Just aft of the fore ends of a fast boat's two bottom girders, a low cross frame has to tie girders, bottom and topsides together. From centre line and base line, the hull's inside there runs from the keel at z = 402 mm to x = 644, z = 774, then x = 681, and out to x = 850 at z = 1,260; the girders, 104 wide on top at z = 630, pass at x = ±286, their flanks splaying by 6° down to flanges on the bottom, 230 wide over all and 5 thick, payload rails cross above at z = 1,000, and 67 mm are free fore and aft. In the hardest slam, 52 kPa over 0.73 m of bottom, about 49 kN go up into frame and bottom skin (11 mm) together, bilge water must still run along the keel, and 200 frames are needed a year.

A flat plate on edge is stiff and fits the gap. I rout it from 12 mm plywood and paint it.

- The top edge is straight at z = 930, 70 mm clear of the rails. The frame is about 1.47 m wide there.
- Notches rest on the girders' tops. Above them 300 mm of depth remain, the weakest section.
- The slam bends that section with about 7.7 kN m. Alone it would see 7.7e6 / (12 x 300² / 6) = 43 MPa, close to what plywood bears. The frame therefore relies on the bonded bottom skin as its lower flange, and the joint needs a load test.
- From x = 50 to 136 and from 436 to 614 on each side, the lower edge stands 2 mm off the hull's inside, on moulded lands. Beside the girders it stands 8 mm off, measured upright. Their flanges, 5 thick on a bottom that rises at 30°, take 5.8 mm of that, so about 2 mm stay clear.
- At the keel the edge runs straight across from x = -50 to 50. That leaves an opening about 30 mm high for bilge water.

CAD program (OpenSCAD, mm):

```openscad
// Bay frame, built lying flat: x runs from the centre line, y is the height over the base line, and the thickness runs from z = 0 down to -12.

$fn = 96;

BOND = 0.1;  // adhesive line
UP = [0, 0, 1];
LENGTH = 8400;
BEAM = 1930;
RIM = 1255;
// the sheer in plan: a straight run, then one arc
WIDEST = 3000;
BOW_RADIUS = 16400;
STERN_TAPER = 0.65;
STEM = LENGTH - 5;
BAND = 3;
HULL_WALL = 7;
HULL_BOTTOM = 11;
SKIRT = 4;
JOINT_GAP = 3;
LIP_WALL = 4;
LIP_OUT = BAND + SKIRT + JOINT_GAP;
LIP_IN = LIP_OUT + LIP_WALL;
// forward of here the sections lean, until the last one is the stem's face
STEM_FROM = 6000;
STEM_LEAN = 1.4;
CHINE_FLAT = 0.06;
KNUCKLE_STEP = 7;
HULL_ROWS = [  // station, keel height, chine half width, chine height, knuckle height
    [0, 380, 850, 725, 1055], [600, 380, 853, 730, 1052], [1200, 380, 856, 735, 1049],
    [1800, 380, 857, 740, 1046], [2400, 380, 855, 745, 1044], [3000, 380, 846, 750, 1044],
    [3600, 380, 820, 754, 1045], [4200, 381, 770, 758, 1049], [4800, 389, 692, 763, 1056],
    [5400, 412, 590, 771, 1065], [6000, 458, 472, 783, 1076], [6600, 535, 347, 799, 1088],
    [7200, 630, 226, 818, 1100], [7800, 732, 115, 838, 1112], [STEM, 836, 16, 858, 1124]];
STRINGER_AT = 286;  // 572 between centres: the standard 22.5 inch engine beds
STRINGER_TOP = 630;
STRINGER_CROWN = 52;
STRINGER_FLANGE = 115;
STRINGER_WALL = 5;
STRINGER_DRAFT = 6;
PANEL = 12;
LAND = 2;
BAY_FRAME = 4810;
FRAME_TOP = 930;
NOTCH_RADIUS = 8;

function unit(v) = v / norm(v);

// A closed outline from its starboard half.
function both(half) = concat(half, [for (i = [len(half) - 1:-1:0]) [-half[i].x, half[i].y]]);

// Points of an arc of radius r that rounds the corner b between a and c.
function rounded(a, b, c, r) =
    let (
        u = unit(a - b),
        v = unit(c - b),
        h = acos(u * v) / 2,
        w = unit(u + v),
        q = unit(u - v),
        centre = b + w * r / sin(h),
        steps = ceil($fn / 4)
    )
    [for (i = [0:steps]) let (s = (90 - h) * (1 - 2 * i / steps)) centre + r * (q * sin(s) - w * cos(s))];

BOW_ARC_FROM = WIDEST - BOW_RADIUS * sin(STERN_TAPER);

function half_breadth(y, inset = 0) =
    let (radius = BOW_RADIUS - inset, on_arc = max(y, BOW_ARC_FROM))
    BEAM / 2 - BOW_RADIUS + sqrt(pow(radius, 2) - pow(on_arc - WIDEST, 2)) - (on_arc - y) * tan(STERN_TAPER);

// Starboard points of one section: keel, chine flat, chine, knuckle, rim.
function hull_lines(row) =
    let (
        station = row[0],
        keel = row[1],
        wide = row[2],
        chine = row[3],
        knuckle = row[4],
        lean = STEM_LEAN * pow(max(station - STEM_FROM, 0) / (STEM - STEM_FROM), 2),
        rim = half_breadth(station, BAND),
        side = [for (z = [knuckle, RIM + 5]) [wide + (rim - wide) * (z - chine) / (RIM - chine), z]],
        half = concat([[0, keel], [wide * (1 - CHINE_FLAT), chine], [wide, chine]], side)
    )
    [for (p = half) [p[0], station - lean * (RIM - p[1]), p[1]]];

// Points of the inner skin at row k, or `depth` further in: keel, chine flat, chine, rim.
function hull_inside(k, depth = 0) =
    let (
        wall = HULL_BOTTOM + depth,
        topside = HULL_WALL + depth,
        here = hull_lines(HULL_ROWS[k]),
        aft = hull_lines(HULL_ROWS[max(k - 1, 0)]),
        fore = hull_lines(HULL_ROWS[min(k + 1, len(HULL_ROWS) - 1)]),
        across = cross([1, 0, 0], here[4] - here[0]),
        inward = function (a, b, j) unit(cross(here[b] - here[a], fore[j] - aft[j])),
        moved = function (j, n1, d1, n2, d2)
            here[j] + (cross(n2, across) * d1 + cross(across, n1) * d2) / (n1 * cross(n2, across)),
        keel = moved(0, inward(0, 1, 0), wall, [1, 0, 0], 0),
        flat = moved(1, inward(0, 1, 1), wall, UP, wall),
        chine = moved(2, UP, wall, inward(2, 4, 2), topside + KNUCKLE_STEP / 2),
        rim = moved(4, inward(2, 4, 4), LIP_IN - BAND + 0.5, UP, 0),
        chine_x = max(chine[0], 5),
        flat_x = min(max(flat[0], 3), chine_x - 2),
        low = [0, flat[1] - 2 * STEM_LEAN, flat[2] - 2]
    )
    [keel[2] <= low[2] ? keel : low, [flat_x, flat[1], flat[2]], [chine_x, chine[1], chine[2]], rim];

// Tangents of the cubic spline through the points p, one unit of parameter apart.
function sweep(p, i) =
    i == 0 ? [0, (-11 * p[0] + 18 * p[1] - 9 * p[2] + 2 * p[3]) / 6]
    : let (last = sweep(p, i - 1), c = 1 / (4 - last[0]))
      [c, (3 * (p[i + 1] - p[i - 1]) - last[1]) * c];

function tangent(p, i) =
    let (n = len(p) - 1)
    i == n ? (11 * p[n] - 18 * p[n - 1] + 9 * p[n - 2] - 2 * p[n - 3]) / 6
    : let (s = sweep(p, i)) s[1] - s[0] * tangent(p, i + 1);

// Where the curve from a to b, with tangents ta and tb, passes station y.
function pass(a, b, ta, tb, y, from = 0, to = 1) =
    let (
        t = (from + to) / 2,
        s = 1 - t,
        p = a * s * s * (1 + 2 * t) + ta * t * s * s + b * t * t * (3 - 2 * t) - tb * t * t * s
    )
    to - from < 1e-9 ? p
    : p[1] < y ? pass(a, b, ta, tb, y, t, to)
    : pass(a, b, ta, tb, y, from, t);

// Where the lines through some sections pass station y.
function fair_points(sections, y) =
    [for (j = [0:len(sections[0]) - 1])
        let (
            run = [for (section = sections) section[j]],
            i = max([for (k = [0:len(run) - 2]) if (run[k][1] <= y) k])
        )
        pass(run[i], run[i + 1], tangent(run, i), tangent(run, i + 1), y)];

// Keel, chine flat, chine and rim in x and z, just clear of the inner skin over a bulkhead's thickness.
function hull_at(y) =
    let (
        sections = [for (k = [0:len(HULL_ROWS) - 1]) hull_inside(k, 2 * BOND)],
        a = fair_points(sections, y),
        b = fair_points(sections, y + PANEL)
    )
    [for (i = [0:len(a) - 1]) [min(a[i][0], b[i][0]), max(a[i][2], b[i][2])]];

// Starboard points of a frame from its limber hole to the chine; the notch bears on the stringer's crown.
function bottom_edge(hull) =
    let (
        keel = hull[0],
        flat = hull[1],
        chine = hull[2],
        bottom = function (x, gap) [x, keel[1] + (flat[1] - keel[1]) * x / flat[0] + gap],
        over = STRINGER_WALL + 3,
        crown = STRINGER_TOP + BOND,
        flank = function (side, z)
            STRINGER_AT + side * (STRINGER_CROWN + 3 + (STRINGER_TOP - z) * tan(STRINGER_DRAFT)),
        foot = function (side) bottom(flank(side, bottom(flank(side, crown), LAND)[1]), over),
        inner = [flank(-1, crown), crown],
        outer = [flank(1, crown), crown]
    )
    concat(
        [bottom(50, LAND), bottom(STRINGER_AT - STRINGER_FLANGE - 35, LAND)],
        [bottom(STRINGER_AT - STRINGER_FLANGE - 5, over), foot(-1)],
        rounded(foot(-1), inner, outer, NOTCH_RADIUS),
        rounded(inner, outer, foot(1), NOTCH_RADIUS),
        [foot(1), bottom(STRINGER_AT + STRINGER_FLANGE + 5, over)],
        [bottom(STRINGER_AT + STRINGER_FLANGE + 35, LAND), bottom(flat[0] - 30, LAND)],
        [flat, chine]
    );

// Outline of a low frame across bottom and stringers.
module frame_outline(y, top = FRAME_TOP) {
    hull = hull_at(y);
    chine = hull[2];
    rim = hull[3];
    edge = [chine[0] + (rim[0] - 0.2 - chine[0]) * (top - chine[1]) / (rim[1] - chine[1]), top];
    polygon(both(concat(bottom_edge(hull), [edge])));
}

translate([0, 0, -PANEL])
    linear_extrude(height = PANEL)
        frame_outline(BAY_FRAME);
```
